- Cools three transistor modules in a 5 kW inverter; 300 a year.
- Datum: centre of its seat on the inverter's back sheet; x along the air, y across, z up, in mm.
- Back sheet: M4 studs at (0, ±68).
- Modules: seats at z 58, centred at x -75, 0 and 75. Each covers 57 along x and 63 along y, with M4 screws at y ±26.5 that reach 6 deep.
- Heat: 55 + 65 + 65 = 185 W. Seats may reach 100 °C.
- Air: two 60 mm fans side by side, their faces at x 155, blow toward -x. Count on 38 m³/h together, at up to 52 °C.
- A thin hood leads the air in. It laps 15 over the sink's top and sides at the fan end.
- Room: x -140 to 155, y -103 to 77; above z 4 only to y 74, where a transformer's winding overhangs.

185 W must pass into a modest stream of air, so the air has to stay among the fins. I chose a hollow extrusion in 6063: its closed flues need no cover, and each sink is simply sawn off at 250 mm, drilled and tapped.

The body is 120 mm wide, like the two fans, and 58 mm high. Sixteen flues of 5.3 x 46 mm, with 2 mm fins between, give 16 x 98 x 250 mm² = 0.39 m² of surface. At an assumed 20 W/m²K, the metal is 185 / (0.39 x 20) = 24 K above the air. The air itself warms by about 16 K, so I expect some 92 °C at the outlet, to be tested.

The upper wall is 10 mm thick. It spreads the heat and takes M4 threads 7 mm deep without opening a flue.

The length leaves 21 mm beyond the last module, enough for the hood's 15 mm lap. Flanges 4 mm thick, 15 mm wide, take the two studs.

The part in CadQuery (millimetres):

```python
"""Inverter heat sink."""

import cadquery as cq

POWER_MODULE = (63, 57, 10, 53, 4, 4)
SINK, SINK_FEET = (250, 120, 58), [(0, -68), (0, 68)]
BRIDGES = (-75, 0, 75)  # battery, link and mains


def symmetric(half):
    """The points of an outline from those of its right half."""
    return half + [(-u, v) for u, v in reversed(half)]


def bridge_screws():
    return [(x, side * POWER_MODULE[3] / 2) for x in BRIDGES for side in (-1, 1)]


long, wide, high = SINK

body = (
    cq.Workplane("YZ")
    .polyline(symmetric([(wide / 2 + 15, 0), (wide / 2 + 15, 4), (wide / 2, 4), (wide / 2, high)]))
    .close()
    .extrude(long / 2, both=True)
    .edges("|X")
    .fillet(1)
)

slots = (
    cq.Workplane("YZ", origin=(0, 0, high / 2 - 4))
    .rarray(7.3, 1, 16, 1)
    .slot2D(high - 12, 5.3, 90)
    .extrude(long / 2, both=True)
)

foot_holes = cq.Workplane("XY").pushPoints(SINK_FEET).circle(4.5 / 2).extrude(4)

screw_holes = (
    cq.Workplane("XY", origin=(0, 0, high - 7))
    .pushPoints(bridge_screws())
    .circle(4 / 2)
    .extrude(7)
)

result = body.cut(slots).cut(foot_holes).cut(screw_holes)
```
